This is the outer skin over the two legs and beam of a moving portal on a laboratory bench machine. Heights count from the bed's top. It seats on two upright faces 555 mm apart, each with M3 threads in pairs 60 mm apart at heights 52 and 357. Moving parts beneath reach 435 mm within 250 mm of the middle. Screw heads at the legs' feet reach 15 mm below the bed on one side and 56 mm below it on the other, and should be hidden.

Front to rear, a motor ends 58.7 mm behind the portal's middle, and the finished cover may reach 62 mm. Flat end pieces close front and rear. It carries only itself, is touched daily, and must come off for service. Forty a year.

One strip of 1.52 mm aluminium 5052-H32 forms both legs and the roof. At forty a year, laser cutting and bending avoid a press tool, and this alloy folds at an inside radius equal to its thickness.

The roof is a shallow arc of 2,790 mm radius with its crown at 450 mm. It stiffens the wide span, and at 250 mm from the middle its underside is still at 437 mm, 2 mm above the moving parts. A 3 mm straight joins the arc to each shoulder bend.

The legs end 23 and 58 mm below the bed's top, past the screw heads that they hide. The strip is 119 mm deep, so its half-depth of 59.5 mm clears the motor and leaves room for the end pieces. Eight 3.4 mm holes take the M3 screws from outside, where a key reaches them.

CAD program (FreeCAD, mm):

```python
"""Cover wrap."""

import math
import FreeCAD as App
import Part
from FreeCAD import Vector

SHEET = 1.52
BEND_R = SHEET
FOOT_H = 6
FRAME_H = 63
BED_T = 5
FLOOR = FOOT_H + SHEET
BED_UNDER = FLOOR + FRAME_H
BED_TOP = BED_UNDER + BED_T
PORTAL_Y = 106
UPRIGHT_X = 262
UPRIGHT_T = 8
COVER_D, SPACER_L = 122, 15
COVER_NEAR = UPRIGHT_X + UPRIGHT_T + SHEET
COVER_FAR = -COVER_NEAR - SPACER_L
COVER_W = COVER_NEAR - COVER_FAR
CROWN, ARCH_R, SHOULDER_FLAT = BED_TOP + 450, 2790, 3
NEAR_HEM = BED_TOP - 23
FAR_HEM = BED_TOP - 58
COVER_SCREW_PITCH, COVER_SCREW_Z = 60, (BED_TOP + 52, BED_TOP + 357)
CLEARANCE = {1.6: 1.8, 2.5: 2.9, 3: 3.4, 4: 4.5, 5: 5.5}


def both(middle, pitch):
    return [middle - pitch / 2, middle + pitch / 2]


COVER_POINTS = [(y, z) for y in both(PORTAL_Y, COVER_SCREW_PITCH) for z in COVER_SCREW_Z]
WRAP_D = COVER_D - 2 * SHEET
SHOULDER_R = BEND_R + SHEET
ARCH_ANGLE = math.asin((COVER_W / 2 - SHOULDER_R) / math.hypot(ARCH_R - SHOULDER_R, SHOULDER_FLAT)) - math.atan2(SHOULDER_FLAT, ARCH_R - SHOULDER_R)
SHOULDER_Z = CROWN - BED_TOP - ARCH_R + (ARCH_R - SHOULDER_R) * math.cos(ARCH_ANGLE) - SHOULDER_FLAT * math.sin(ARCH_ANGLE)


def cover_outline(inset):
    """The cover seen from the front, this far inside its skin."""
    s, c, half, r = math.sin(ARCH_ANGLE), math.cos(ARCH_ANGLE), COVER_W / 2 - inset, SHOULDER_R - inset
    bend_centre = Vector(COVER_W / 2 - SHOULDER_R, 0, SHOULDER_Z)
    half_bend = (math.pi / 2 - ARCH_ANGLE) / 2
    bend_mid = bend_centre + Vector(r * math.cos(half_bend), 0, r * math.sin(half_bend))
    bend_end = bend_centre + Vector(r * s, 0, r * c)
    arch_end = bend_end + Vector(-c, 0, s) * SHOULDER_FLAT

    def side(sign, hem):
        foot, start, mid, end, flat_end = [
            Vector(sign * p.x, 0, p.z)
            for p in (Vector(half, 0, hem - BED_TOP), Vector(half, 0, SHOULDER_Z), bend_mid, bend_end, arch_end)
        ]
        return [
            Part.LineSegment(foot, start).toShape(),
            Part.Arc(start, mid, end).toShape(),
            Part.LineSegment(end, flat_end).toShape(),
        ]

    arch = Part.Arc(arch_end, Vector(0, 0, CROWN - BED_TOP - inset), Vector(-arch_end.x, 0, arch_end.z)).toShape()
    return side(1, NEAR_HEM) + [arch] + side(-1, FAR_HEM)[::-1]


near_hem, far_hem = [
    Part.LineSegment(Vector(x, 0, z), Vector(x - math.copysign(SHEET, x), 0, z)).toShape()
    for x, z in ((COVER_W / 2, NEAR_HEM - BED_TOP), (-COVER_W / 2, FAR_HEM - BED_TOP))
]
profile = Part.Wire(cover_outline(0) + [far_hem] + cover_outline(SHEET)[::-1] + [near_hem])
profile.translate(Vector(0, -WRAP_D / 2, 0))
wrap = Part.Face(profile).extrude(Vector(0, WRAP_D, 0))

for y, z in COVER_POINTS:
    wrap = wrap.cut(Part.makeCylinder(CLEARANCE[3] / 2, 2 * COVER_W, Vector(-COVER_W, y - PORTAL_Y, z - BED_TOP), Vector(1, 0, 0)))

result = wrap
Part.show(result)
```
